Needed: the end fitting that connects a chamber's pump duct to a gate valve with an ISO-K 100 flange, 60 a year.

Sizes are from the seal face:
- The standard fixes a 130 mm outside diameter, 12 mm thickness and a centring recess 102 mm across and 4.5 mm deep.
- Claw clamps grip the back between 115 and 125 mm diameter.
- A collar flange may be used instead; its 3 mm wire retaining ring sits in the rim, 5 mm from the face.
- The duct is a 304L tube, 104 mm outside and 100 mm inside. It arrives from the back, must be located both ways, and is joined gas-tight on the vacuum side.
- Valve and pump hang 250 N from the fitting.
- Bakes reach 150 °C.

I turn this ring from 304L hollow bar, the same steel as the tube it is welded to. Hollow bar saves boring out a 100 mm core. The recess and seal face are cut in one chucking, so they run true to each other.

From the back, a seat 104.6 mm across and 4 mm deep takes the tube with 0.3 mm of play all round. A 3.5 mm web remains between seat and recess. The tube stops against it, and the web's 100 mm bore lies flush with the tube's, where the weld goes on the vacuum side.

The back has a claw groove from 115 to 125 mm diameter, 2 mm deep, so the claws cannot slip outward. A round groove of 1.5 mm radius in the rim holds the collar flange's wire ring. The end edges are broken by 0.3 mm.

The part in build123d (millimetres):

```python
"""Pump flange."""

from build123d import *

EDGE = 0.3  # edge break
ISO_D, ISO_T = 130, 12
ISO_RECESS_D, ISO_RECESS_DEPTH = 102, 4.5
CLAW_ID, CLAW_OD, CLAW_DEPTH = 115, 125, 2
RING_WIRE, RING_Z = 3, 5
TUBE_D = 104
TUBE_WALL = 2
TUBE_SEAT_DEPTH = 4
TUBE_BORE = TUBE_D - 2 * TUBE_WALL
TUBE_SEAT_D = TUBE_D + 0.6
ON_BASE = (Align.CENTER, Align.CENTER, Align.MIN)

with BuildPart() as flange:
    Cylinder(ISO_D / 2, ISO_T, align=ON_BASE)
    Hole(TUBE_BORE / 2)
    Cylinder(ISO_RECESS_D / 2, ISO_RECESS_DEPTH, align=ON_BASE, mode=Mode.SUBTRACT)
    back = Plane.XY.offset(ISO_T)
    with Locations(back):
        Hole(TUBE_SEAT_D / 2, TUBE_SEAT_DEPTH)
    rims = flange.edges().filter_by(GeomType.CIRCLE).group_by(Axis.Z)
    chamfer(rims[0] + rims[-1], EDGE)
    with BuildSketch(back):
        Circle(CLAW_OD / 2)
        Circle(CLAW_ID / 2, mode=Mode.SUBTRACT)
    extrude(amount=-CLAW_DEPTH, mode=Mode.SUBTRACT)
    with Locations((0, 0, RING_Z)):
        Torus(ISO_D / 2, RING_WIRE / 2, mode=Mode.SUBTRACT)

result = flange.part
```
